- Holds a small servo motor in a robot's arm and lets it slide to fit and tension a toothed belt.
- Datum: the motor's shaft at its middle position, x along the belt.
- Motor: pilot Ø50, 3 mm high; four M4 screws on Ø70 at 45°, coming from the motor's side and reaching 4 mm past its flange. A Ø25 pulley hub passes through the middle.
- Casting: four M4 threads at x −2 and 22, y ±38.
- In two of three places it lies in a pocket 83 × 93 mm with 8 mm corners.
- The motor must move at least 5 mm toward the driven pulley, which lies on +x in one place and −x in two.
- Peak torque 1.9 N m on a pulley of 14.3 mm radius.
- 1,200 a year.

One plate serves all three motors if its slots work both ways. They are 12 mm between end centres and centred on the casting's screws, so the motor moves 6 mm either way and can slacken or tighten the belt wherever the driven pulley lies.

The plate is 70 × 92 mm with 9 mm corners. Over its full travel it sweeps 82 mm of the pocket's 83.

S235, 5 mm thick, takes the motor screws' 4 mm of thread without their ends coming through. The belt's pull is modest, 1.9 / 0.0143 = 133 N. With the belt tensioned, both strands together draw on the plate with up to about twice that, 270 N, and four M4 screws clamped at 2 kN each hold 4 × 2000 × 0.15 = 1200 N by friction.

The laser cuts outline, slots and a rough centre hole. The mill then bores the Ø50 pilot seat and taps the four threads, because the pilot needs a truer fit than a laser edge. Zinc plating finishes it.

The model, in build123d:

```python
"""Motor plate."""

import math
from typing import NamedTuple
from build123d import *

SHOULDER_X, SHOULDER_Z = 120, 560  # axis 2, forward of axis 1 and above the floor
ARM_LENGTH = 825  # axis 2 to axis 3
WRIST_X = 915  # axis 3 to the wrist centre, along axis 4
X, Y, Z = Vector(1, 0, 0), Vector(0, 1, 0), Vector(0, 0, 1)
STOCK = 3
LEAD = 0.8  # lead-in of a bored seat
PRESS = 0.02
SLOT_PLAY, SLOT_TRAVEL, PIN_PLAY = 0.04, 2, 0.1  # of a dowel: across its slot (E8), along it, and in a wider hole where it has no slot
PITCH = {3: 0.5, 4: 0.7, 5: 0.8, 6: 1, 8: 1.25, 10: 1.5, 12: 1.75}
CLEARANCE = {3: 3.4, 4: 4.5, 5: 5.5, 6: 6.6, 8: 9, 10: 11, 12: 13.5}
HEAD = {3: (5.5, 2.5), 4: (7, 3), 5: (8.5, 4), 6: (10, 5), 8: (13, 6), 10: (16, 8), 12: (18, 10)}  # ISO 4762: head, key
GROOVE_WIDTH = 3
GROOVE_DEPTH = 1.5
ZERO_PIN, WRIST_ZERO_PIN = 6, 4


def seat(point, way, across=None):
    """A place at point whose z looks along way."""
    return Plane(point, x_dir=across or (Y if abs(way.X) > 0.9 else X), z_dir=way).location


def point_in(place, point):
    return (place * Pos(point)).position


def way_in(place, way):
    return point_in(place, way) - place.position


def circle_of(pcd, angles, z=0):
    """Points on a bolt circle about z."""
    return [Vector(pcd / 2, 0, z).rotate(Axis.Z, a) for a in angles]


def evenly(count, first=0):
    return [first + 360 * k / count for k in range(count)]


class Cut(NamedTuple):
    """A machined feature. Its mouths lie at spots, way looks out of the metal, and stock is what may stand above the mouths.
    kind: face (open all round) and flat (between walls), whose size is length, width and corner radius; slot, whose size is length and width;
    seat (bored, with a lead-in), recess, groove (size: its inside), back (faced from behind), drill, ream, tap."""

    kind: str
    name: str
    spots: list
    way: Vector
    size: float
    depth: float = 0
    stock: float = 0
    cored: float = 0  # the hole that is there before
    pitch: float = 0
    along: Vector = None  # the length of a slot, or of a flat that lies askew

    def on(self, place):
        return self._replace(spots=[point_in(place, p) for p in self.spots], way=way_in(place, self.way), along=self.along and way_in(place, self.along))

    @property
    def drilled(self):
        """Diameter and full depth of the drill that goes first."""
        if self.kind == "tap":
            return round(self.size - self.pitch + 0.01, 1), self.depth + 2.5 * self.pitch
        return (round(self.size - 0.2, 1), self.depth + 1) if self.kind == "ream" else (self.size, self.depth)

    def room(self):
        """What it takes away, about z."""
        if self.kind in ("face", "flat"):
            length, width, corner = self.size
            return Solid.extrude(oblong(-length / 2, length / 2, -width / 2, width / 2, corner), Z * self.stock)
        if self.kind == "slot":
            with BuildSketch(mode=Mode.PRIVATE) as mouth:
                SlotOverall(*self.size)
            return Solid.extrude(mouth.face(), Z * -self.depth)
        r, top, floor = self.size / 2, self.stock + 0.01 * (self.kind != "back"), -self.depth
        if self.kind == "groove":
            half = [(r, top), (r + GROOVE_WIDTH, top), (r + GROOVE_WIDTH, -GROOVE_DEPTH), (r, -GROOVE_DEPTH)]
        elif self.kind == "seat":
            half = [(0, top), (r + LEAD, top), (r + LEAD, 0), (r, -LEAD), (r, floor), (0, floor)]
        elif self.kind in ("recess", "back"):
            half = [(0, top), (r, top), (r, floor), (0, floor)]
        else:
            d, deep = self.drilled
            step = [(r, floor), (d / 2, floor)] if self.kind != "drill" else []
            half = [(0, top), (r, top), *step, (d / 2, -deep), (0, -deep - d / 2 * math.tan(math.radians(20)))]
        return Solid.revolve(Face(Wire.make_polygon([(a, 0, b) for a, b in half])), 360, Axis.Z)


class Bolts(NamedTuple):
    """Screws whose threads begin at spots; the heads lie grip further along way."""

    spots: list
    way: Vector
    d: int
    length: int
    grip: float
    standard: str = "ISO4762"

    def on(self, place):
        return self._replace(spots=[point_in(place, p) for p in self.spots], way=way_in(place, self.way))

    @property
    def heads(self):
        return [p + self.way * self.grip for p in self.spots]

    def tapped(self, name, through=0):
        depth = through + 2 * PITCH[self.d] if through else math.ceil(self.length - self.grip + 1.5 * PITCH[self.d])
        return Cut("tap", name, self.spots, self.way, self.d, depth, pitch=PITCH[self.d])

    def cleared(self, name, from_joint=0):
        """from_joint: drilled from the joint face, so much deeper than the grip."""
        if from_joint:
            return Cut("drill", name, self.spots, -self.way, CLEARANCE[self.d], self.grip + from_joint)
        return Cut("drill", name, self.heads, self.way, CLEARANCE[self.d], self.grip + 0.5)

    def sunk(self, name, stock):
        return Cut("recess", name, self.heads, self.way, math.ceil(HEAD[self.d][0] + 1), 0, stock)

    def threads(self):
        """The tapped holes of a bought unit."""
        depth = self.tapped("").depth
        return [{"male": False, "d": self.d, "pitch": PITCH[self.d], "from": p, "to": p - self.way * depth} for p in self.spots]


class Pins(NamedTuple):
    """Dowels whose middles lie at spots in a joint face: pressed into the piece behind it, and a close fit in the one that way looks to."""

    spots: list
    way: Vector
    d: int
    length: int
    hardened: bool = False  # ISO 8734, seated in holes from an undersize dowel reamer; the others are ISO 2338

    def on(self, place):
        return self._replace(spots=[point_in(place, p) for p in self.spots], way=way_in(place, self.way))

    def seated(self, name, through=0):
        return Cut("ream", name, self.spots, self.way, self.d - PRESS / 2 if self.hardened else self.d, through + 1 if through else self.length / 2 + 1)

    def entered(self, name, through=0):
        return self.seated(name, through)._replace(way=-self.way, size=self.d)

    def eased(self, name, through=0):
        return self.entered(name, through)._replace(size=self.d + PIN_PLAY)

    def slotted(self, name, centre=None):
        """A slot for the last dowel. It points at what centres the joint, a pilot on z or another dowel, so that its flanks only clock it."""
        spot, width = self.spots[-1], self.d + SLOT_PLAY
        return Cut("slot", name, [spot], -self.way, (width + SLOT_TRAVEL, width), self.length / 2 + 1, along=(spot - (centre or Z * spot.Z)).normalized())


def machine(cuts):
    """Takes these features out of the part that is being built."""
    for cut in cuts:
        room = cut.room()
        add([room.moved(seat(p, cut.way, cut.along)) for p in cut.spots], mode=Mode.SUBTRACT)


def outline(corners):
    """A flat face from corners (x, y, radius), anticlockwise."""
    face = Face(Wire.make_polygon([(x, y, 0) for x, y, _ in corners]))
    for x, y, radius in corners:
        if radius:
            face = face.fillet_2d(radius, [face.vertices().sort_by_distance((x, y, 0))[0]])
    return face


def corners_of(x0, x1, y0, y1, radius):
    return [(x0, y0, radius), (x1, y0, radius), (x1, y1, radius), (x0, y1, radius)]


def oblong(*sizes):
    return outline(corners_of(*sizes))


def polar(radius, angle, aside=0):
    """A point at radius and angle, moved aside the way the angle grows."""
    return Vector(radius, aside).rotate(Axis.Z, angle)


def about_y(radius, angle, y=0):
    """A point at radius and angle in the side view at y."""
    return Vector(radius, y, 0).rotate(Axis.Y, -angle)


class Servo(NamedTuple):
    """Sizes about z, the flange on z = 0, the shaft up, key and sockets toward x."""

    square: int
    flange: int
    frame: int
    brake: int
    cap_d: int
    cap: int
    pilot: int
    pilot_height: int
    pcd: int
    screw: int
    shaft_d: int
    shaft: int
    shoulder: float
    key: int
    socket: int

    def bolts(self, length):
        return Bolts(circle_of(self.pcd, evenly(4, 45)), -Z, self.screw, length, self.flange)

    def lead(self, kind):
        """Where the power or the encoder cable leaves its angled plug, toward the flange."""
        z = -self.frame - (self.brake / 2 if kind == "power" else self.brake + self.cap / 2)
        aside, run = (9, 10) if self.square < 100 else (16, 22)
        return Vector((self.square + self.socket) / 2, aside if kind == "power" else -aside, z + run), Z


SERVO_WRIST = Servo(60, 6, 52, 30, 54, 20, 50, 3, 70, 4, 14, 30, 3, 5, 12)  # axes 5 and 6
SHEET = 3
CLIP_FOOT = 2
CLIP_BAND = 2.5
LOOM_D = 20
CLIP_BOLTS = Bolts([Vector()], Z, 5, 10, CLIP_FOOT)
HOLDER_X = (-44, -LOOM_D / 2 - CLIP_BAND)
HOLDER_Y = (-8, 28)
HOLDER_BOLTS = Bolts([Vector(HOLDER_X[0] + 6, y, 0) for y in (-1, 21)], Z, 5, 12, SHEET)
LUG_THICK, LOCK_WASHER = 1, 1.2
EARTH_BOLTS = Bolts([Vector()], Z, 5, 10, LUG_THICK + LOCK_WASHER)
MOTOR_2_Y = -5
ZERO_2_R = 106
ZERO_2_ANGLE = 106


class Cycloid(NamedTuple):
    """A two-stage cycloidal reducer about z: the case's flange seats on z = 0, the output looks up."""

    flange_d: int
    flange: int
    body_d: int
    body: int
    output_d: int
    output: int
    gear_d: int
    gear: int  # end of the input gear
    motor: int  # the motor's flange


RV2 = Cycloid(189, 16, 160, 42, 138, 48, 38, 24, -39)
RV3 = Cycloid(159, 14, 133, 34, 112, 40, 34, 26, -37)
RV2_AT = seat((SHOULDER_X, MOTOR_2_Y + RV2.motor, SHOULDER_Z), -Y, -Z)
ARM_NEAR = -70
ARM_FAR = -150
ARM_WALL = 9
ARM_HOLES = (305, 570)
ARM_WEB = 14
CAP_ROOM = 32
CAP_ROOM_D = 116
ARM_BOSS_Y = ARM_FAR + ARM_WALL + 4  # seats of the harness's clips and of the earth lug, behind the core holes
ARM_CLIPS = [seat((x + 10, ARM_BOSS_Y, 9), Y, Z) for x in ARM_HOLES]
ARM_EARTH_AT = seat((ARM_HOLES[0] - 10, ARM_BOSS_Y, 9), Y, -X)
MOTOR_3_Y = -5
RV3_AT = seat((0, MOTOR_3_Y + RV3.motor, 0), -Y, Z)
OUTPUT_AT = [seat((0, RV2_AT.position.Y - RV2.output, 0), -Y), seat((ARM_LENGTH, RV3_AT.position.Y - RV3.output, 0), -Y)]  # in the upper arm
CAP_AT = [place * Pos(0, 0, ARM_WEB + CAP_ROOM) for place in OUTPUT_AT]
CAP_D = 140
CAP_SHEET = 2
OUTPUT_PCD = 90
OUTPUT_BOLTS = [Bolts(circle_of(OUTPUT_PCD, evenly(count, 15)), Z, 12, 35, ARM_WEB + SHEET) for count in (12, 6)]
OUTPUT_PINS = [Pins(circle_of(120, [0]), Z, 8, 16), Pins(circle_of(OUTPUT_PCD, [45]), Z, 8, 16)]
CAP_BOLTS = Bolts(circle_of(130, evenly(6, 30)), Z, 5, 10, CAP_SHEET, "ISO7380")
ZERO_3_R = 89
BELT_PITCH = 3
PULLEY_TEETH = 30
BELT_TEETH = {4: 82, 5: 212, 6: 148}
MOTOR_PLATE, MOTOR_PLATE_THICK, SLOT = (-35, 35, -46, 46, 9), 5, 12  # 6 mm of slack, where a belt needs up to 5 to ride over a flange


def belt_span(teeth, first, second):
    """The distance between two pulleys under a belt of so many teeth."""
    r1, r2, span = first * BELT_PITCH / math.tau, second * BELT_PITCH / math.tau, teeth * BELT_PITCH / 4
    for _ in range(20):
        lean = math.asin((r1 - r2) / span)
        span = (teeth * BELT_PITCH - math.pi * (r1 + r2) - 2 * lean * (r1 - r2)) / (2 * math.cos(lean))
    return span


SERVO_BOLTS = SERVO_WRIST.bolts(10)
MOTOR_PLATE_SPOTS = [(x, y) for x in (-2, 22) for y in (-38, 38)]
MOTOR_56_BOLTS = Bolts([Vector(x, y, 0) for x, y in MOTOR_PLATE_SPOTS], Z, 4, 12, MOTOR_PLATE_THICK)
SEAM_X = 558
SEAM_HIGH = 61
TIP_R = 57
FORK_Y = 56
FORK_WEB = 14
EAR_Y = 74
EAR_Z = 30
GAP_Y = 45
FORK_BORE = 68
FORK_SIDE = 14
SW5_FLANGE = 6
SIDE_AT = [seat((WRIST_X, FORK_Y, 0), Y), seat((WRIST_X, -FORK_Y, 0), -Y)]  # the fork's near and far face, at axis 5
CARTRIDGE_AT, SW5_AT = SIDE_AT
MOTOR_5_AT = SW5_AT * Pos(-belt_span(BELT_TEETH[5], PULLEY_TEETH, PULLEY_TEETH), 0, -MOTOR_PLATE_THICK) * Rot(0, 0, 180)
MOTOR_6_AT = CARTRIDGE_AT * Pos(-belt_span(BELT_TEETH[6], PULLEY_TEETH, PULLEY_TEETH), 0, -MOTOR_PLATE_THICK) * Rot(0, 0, 180)
FORK_HOLDER_AT = seat(X * SEAM_X, -X, Z) * Pos(0, -sum(HOLDER_Y) / 2)  # on the fork's joint face, inside the tube's mouth
FORK_EARTH_AT, LEAD_CLIP_AT = seat((786, -FORK_Y, 27), -Y, -X), seat((734, -FORK_Y, 40), -Y, Z)  # the earth lug and its lead's clip under the far cover
ZERO_5_R, ZERO_5_BEND = 51.5, 45  # through the far prong, under its cover, into the nose
COVER_INSET = 5.5


def fork_high(x):
    """Half the height of fork and covers, x from axis 5."""
    return TIP_R + (SEAM_HIGH - TIP_R) * x / (SEAM_X - WRIST_X)


FORK_BOLTS = Bolts([Vector(SEAM_X, y, z) for y in (-65, 65) for z in (-18, 18)], X, 8, 30, FORK_WEB)
CHEEK_BOLTS = Bolts(circle_of(79, evenly(8, 22.5)), Z, 4, 16, SW5_FLANGE)
COVER_BOLTS = Bolts([Vector(x, s * (fork_high(x) - COVER_INSET), 0) for x in range(-344, 5, 87) for s in (-1, 1)] + [Vector(TIP_R - COVER_INSET, 0, 0)], Z, 4, 16, 7)
COVER_END_BOLTS = Bolts([Vector(SEAM_X + FORK_WEB / 2 - WRIST_X, 0, EAR_Y - FORK_Y)], Z, 4, 16, 7)
FORK_PINS = Pins([Vector(SEAM_X, s * 42, s * 44) for s in (-1, 1)], X, 6, 16)
ARM_CUTS = [
    Cut("ream", "zero of axis 2", [about_y(ZERO_2_R, ZERO_2_ANGLE, ARM_NEAR)], Y, ZERO_PIN, 36),
    Cut("ream", "zero of axis 3", [Vector(ARM_LENGTH - ZERO_3_R, ARM_NEAR, 0)], Y, ZERO_PIN, 10),
    Cut("recess", "clips and earth terminal", [place.position for place in (*ARM_CLIPS, ARM_EARTH_AT)], Y, 20, 0, 3),
    *[CLIP_BOLTS.on(place).tapped("harness clip", ARM_BOSS_Y - ARM_FAR) for place in ARM_CLIPS],
    EARTH_BOLTS.on(ARM_EARTH_AT).tapped("earth terminal", ARM_BOSS_Y - ARM_FAR),
    Cut("tap", "pad under the pointer", [Vector(x, ARM_NEAR + 1.5, -57) for x in (147, 163)], Y, 4, 6, pitch=PITCH[4]),
]
for place, cap, reducer, bolts, pins in zip(OUTPUT_AT, CAP_AT, (RV2, RV3), OUTPUT_BOLTS, OUTPUT_PINS):
    step = reducer.output - reducer.body - 2
    ARM_CUTS += [
        Cut("recess", "room for the reducer's case", [place.position + Y * step], Y, reducer.body_d + 6, 0, ARM_NEAR - place.position.Y - step + 0.5, cored=reducer.output_d - 10),
        Cut("seat", "reducer's output", [place.position + Y * step], Y, reducer.output_d, step),
        Cut("recess", "seat of the cap", [cap.position], -Y, CAP_D + 4, 0, 6, cored=CAP_ROOM_D),
        Cut("recess", "web", [place.position - Y * ARM_WEB], -Y, CAP_ROOM_D - 2, 0, 2.5),
        bolts.on(place).cleared("reducer's output", 0.5),
        pins.slotted("dowel").on(place),
        Cut("tap", "grease port", [place.position - Y * ARM_WEB], -Y, 10, ARM_WEB + 2, pitch=1),
        CAP_BOLTS.on(cap).tapped("cap"),
    ]
FORK_CUTS = [
    Cut("face", "joint face", [X * SEAM_X], -X, (2 * EAR_Y + 30, 2 * SEAM_HIGH + 30, 40), stock=5),
    FORK_BOLTS.cleared("fork screws", STOCK + 1),
    FORK_PINS.entered("first dowel")._replace(spots=FORK_PINS.spots[:1]),
    FORK_PINS.slotted("second dowel", FORK_PINS.spots[0]),
    HOLDER_BOLTS.on(FORK_HOLDER_AT).tapped("clip bracket", FORK_WEB),
    EARTH_BOLTS.on(FORK_EARTH_AT).tapped("earth terminal"),
    CLIP_BOLTS.on(LEAD_CLIP_AT).tapped("clip of the earth lead", FORK_SIDE),
    Cut("ream", "zero of axis 5", [point_in(SW5_AT, polar(ZERO_5_R, -ZERO_5_BEND))], -Y, WRIST_ZERO_PIN, FORK_Y - GAP_Y + 1),
]
for place, motor in zip(SIDE_AT, (MOTOR_6_AT, MOTOR_5_AT)):
    way, ear, tip = way_in(place, Z), SEAM_X + FORK_WEB, WRIST_X + TIP_R + 15
    FORK_CUTS += [
        Cut("flat", "front of the ear", [X * (ear + 11) + way * (FORK_Y + 4)], way, (22, 2 * EAR_Z + 30, 10), stock=EAR_Y - FORK_Y),
        Cut("flat", "side", [X * (ear + tip) / 2 + way * FORK_Y], way, (tip - ear, 2 * SEAM_HIGH + 22, 10), stock=4.5),
        Cut("flat", "beside the ear", [Vector(SEAM_X + 8, 0, s * (EAR_Z + 22)) + way * FORK_Y for s in (-1, 1)], way, (50, 44, 10), stock=EAR_Y - FORK_Y + 4),
        Cut("face", "ear", [X * (SEAM_X + FORK_WEB / 2) + way * EAR_Y], way, (30, 2 * EAR_Z + 20, 10), stock=4),
        Cut("seat", "axis 5", [place.position], way, FORK_BORE, FORK_Y - GAP_Y + 1),
        CHEEK_BOLTS.on(place).tapped("axis 5", FORK_Y - GAP_Y),
        Cut("flat", "pocket of the motor plate", [motor.position], way, (2 * MOTOR_PLATE[1] + SLOT + 1, 2 * MOTOR_PLATE[3] + 1, 8), stock=MOTOR_PLATE_THICK),
        MOTOR_56_BOLTS.on(motor).tapped("motor plate", FORK_SIDE - MOTOR_PLATE_THICK),
        COVER_BOLTS.on(place).tapped("cover", FORK_Y - GAP_Y),
        COVER_END_BOLTS.on(place).tapped("cover"),
    ]
MOTOR_PLATE_CUTS = [SERVO_BOLTS.tapped("motor", MOTOR_PLATE_THICK), Cut("seat", "motor's pilot", [Vector()], -Z, SERVO_WRIST.pilot, MOTOR_PLATE_THICK + 0.5, cored=SERVO_WRIST.pilot - 1)]


def motor_plate_flat():
    """Its slots slacken the belt enough to ride over a pulley's flange, and tension it."""
    with BuildSketch() as flat:
        add(oblong(*MOTOR_PLATE))
        Circle(SERVO_WRIST.pilot / 2 - 0.5, mode=Mode.SUBTRACT)
        with Locations(*MOTOR_PLATE_SPOTS):
            SlotCenterToCenter(SLOT, CLEARANCE[4], mode=Mode.SUBTRACT)
    return flat.sketch


with BuildPart() as plate:
    extrude(motor_plate_flat(), amount=MOTOR_PLATE_THICK)
    machine(MOTOR_PLATE_CUTS)

result = plate.part
```
